- Keeps dirt out of an oil port during storage and shipping. The fitter pulls it out by fingernail or blade and throws it away.
- Datum: the port's outer face, which is flat and 16.5 mm across.
- Port, from that face inward: M10x1 thread to 8.5, 9 mm bore to 10, a cone from 7.5 to 6.1 mm that ends at 11.2, then a smooth 6.1 mm socket to 14.
- The thread and the cone must not be scraped or left with shreds, as a tube seals there later.
- No pressure; it only has to stay in when the box is handled.
- 40,000 a year, at the lowest cost.

The only smooth place to grip is the socket beyond the cone, so the plug reaches past the thread with a long stem. Soft LDPE, injection moulded, squeezes in without marking the port.

The stem is 13.8 mm long and stops 0.2 mm short of the socket's floor. Its last 3 mm are 6.3 mm across, a 0.2 mm squeeze in the 6.1 mm socket. About 2.4 mm of it grips, which is short but enough for a plug that holds no pressure. Above that it widens only to 6.8 mm and clears the thread.

A drafted core makes the stem hollow, 4.5 mm at the open end. That leaves a 0.9 mm wall which gives easily, and avoids a thick section.

The 12.5 mm head covers the thread's mouth and rests on a 10.8 mm ring. A 0.5 mm bevel under its rim lets a nail or blade in.

CAD program (OpenSCAD, mm):

```openscad
// Port plug. Origin under the head; the hollow stem passes the thread and is squeezed in the tube socket.

$fn = 96;

DRAFT = 1.5;
BREAK = 0.3;
PLUG_D = 12.5;
PLUG_T = 1.3;
PLUG_DOME = 0.5;
PLUG_SEAT_D = 10.8;
PLUG_BEVEL = 0.5;
// as moulded; the thin stem is squeezed in the tube socket
PLUG_L = 13.8;
PLUG_ROOT_D = 6.8;
PLUG_GRIP_D = 6.3;
PLUG_GRIP_L = 3;
PLUG_BORE_D = 4.5;

DOME_R = (pow(PLUG_D / 2, 2) + pow(PLUG_DOME, 2)) / (2 * PLUG_DOME);
DOME_ANGLE = asin(PLUG_D / 2 / DOME_R);
DOME_STEPS = 12;

// How much a drafted diameter changes over a length.
function taper(length, angle) = 2 * length * tan(angle);

// Diameters and heights, from the top of the dome through the bore to the rim.
outline = [
    [0, PLUG_T + PLUG_DOME],
    [0, 0],
    [PLUG_BORE_D - taper(PLUG_L, DRAFT), 0],
    [PLUG_BORE_D, -PLUG_L],
    [PLUG_GRIP_D - 2 * BREAK, -PLUG_L],
    [PLUG_GRIP_D, BREAK - PLUG_L],
    [PLUG_GRIP_D, PLUG_GRIP_L - PLUG_L],
    [PLUG_ROOT_D, 0],
    [PLUG_SEAT_D, 0],
    [PLUG_D, PLUG_BEVEL],
    [PLUG_D, PLUG_T]
];

// Arc from the rim back to the top, without its ends.
dome = [
    for (i = [DOME_STEPS - 1 : -1 : 1])
        let (a = DOME_ANGLE * i / DOME_STEPS)
        [DOME_R * sin(a), PLUG_T + PLUG_DOME - DOME_R * (1 - cos(a))]
];

module plug() {
    rotate_extrude()
        polygon(concat([for (p = outline) [p[0] / 2, p[1]]], dome));
}

plug();
```
